A nylon wheel drives a rubber track; your part connects it to its shaft. Zero is the wheel's middle. The wheel is 22 wide, with a 52 bore and five steel bushes, 14 outside and 8.4 inside, on a 78 circle. A 3 mm ring backs its far face, and M8 × 35 screws come through ring and bushes. The shaft is 34.95 mm with a 10 × 8 × 63 key, sunk 5, from -53 to 10. Its 40 mm shoulder is at -54, with a 1 mm root radius; the other side has no shoulder. Torque is 173 N m, 242 at peak, both ways. Track lugs pass at radius 72 from 17 outward on each side. From -34 to -64, stay within radius 41. Wet and muddy. 200 a year.

Nylon would creep under a key, so steel has to take the torque to the bushes. I turn the hub from C45, 65 mm long, from the shaft's shoulder at -54 to the wheel's far face at 11.

A 51.9 spigot centres the wheel. Beside it stands a flange 96 across and 10 thick, well inside the track lugs, with five tapped M8 holes on the 78 circle. The screws pass 25 mm of ring and bush, so 10 mm of thread engages. At peak each bush passes on 242 / (5 × 0.039) = 1.24 kN.

The boss is 52 across, inside the 41 mm radius limit, and gives the key its length. At peak the key's flank sees 13.8 kN on 53 × 3 mm, or 87 MPa.

The bore has 1 mm chamfers to clear the shoulder's root. The shoulder stops the hub one way; an M8 set screw through the boss, opposite the key, keeps it from moving back. The keyway is broached right through.

The part in CadQuery (millimetres):

```python
"""Hub."""

import cadquery as cq

DRIVE_WIDTH = 22
SHAFT_PLAY = 0.1
LEAD_IN = 0.5
SHAFT_D = 30
HUB_BORE = 35
SHAFT_ROOT = 1
HUB_D, HUB_FLANGE, HUB_FLANGE_THICK, HUB_BOSS = 52, 96, 10, 33
HUB_BOLTS = 5
HUB_BOLT_CIRCLE = 78
HUB_START_U = -DRIVE_WIDTH / 2 - HUB_FLANGE_THICK - HUB_BOSS
KEYS, KEY_ROOM = {SHAFT_D: (8, 7, 4), HUB_BORE: (10, 8, 5)}, 3.3  # DIN 6885 by shaft: width, height, sunk

HUB_END_U = DRIVE_WIDTH / 2
HUB_LENGTH = HUB_END_U - HUB_START_U
HUB_SET_SCREW_U = HUB_START_U + HUB_BOSS / 2

boss_r, flange_r, spigot_r, bore_r = HUB_D / 2, HUB_FLANGE / 2, (HUB_D - SHAFT_PLAY) / 2, HUB_BORE / 2
flange_low, flange_high = HUB_START_U + HUB_BOSS, -DRIVE_WIDTH / 2

# The turned contour as points (r, z), with its chamfers
HUB = [
    (boss_r - LEAD_IN, HUB_START_U),
    (boss_r, HUB_START_U + LEAD_IN),
    (boss_r, flange_low),
    (flange_r - LEAD_IN, flange_low),
    (flange_r, flange_low + LEAD_IN),
    (flange_r, flange_high - LEAD_IN),
    (flange_r - LEAD_IN, flange_high),
    (spigot_r, flange_high),
    (spigot_r, HUB_END_U - LEAD_IN),
    (spigot_r - LEAD_IN, HUB_END_U),
    (bore_r + SHAFT_ROOT, HUB_END_U),
    (bore_r, HUB_END_U - SHAFT_ROOT),
    (bore_r, HUB_START_U + SHAFT_ROOT),
    (bore_r + SHAFT_ROOT, HUB_START_U),
]

hub = cq.Workplane("XZ").polyline(HUB).close().revolve(360, (0, 0, 0), (0, 1, 0))

# keyway, on the +Y side of the bore
keyway = (
    cq.Workplane("XY", origin=(0, 0, HUB_START_U))
    .rect(KEYS[HUB_BORE][0], 2 * (bore_r + KEY_ROOM))
    .extrude(HUB_LENGTH)
    .intersect(
        cq.Workplane("XY", origin=(0, 0, HUB_START_U))
        .box(HUB_FLANGE, HUB_FLANGE, HUB_LENGTH, centered=(True, False, False))
    )
)
hub = hub.cut(keyway)

bolt_holes = (
    cq.Workplane("XY", origin=(0, 0, HUB_START_U))
    .polarArray(HUB_BOLT_CIRCLE / 2, 90, 360, HUB_BOLTS)
    .circle(8 / 2)
    .extrude(HUB_LENGTH)
)
hub = hub.cut(bolt_holes)

# set screw, opposite the key
set_screw = cq.Workplane("XZ").center(0, HUB_SET_SCREW_U).circle(8 / 2).extrude(HUB_D)
hub = hub.cut(set_screw)

result = hub
```
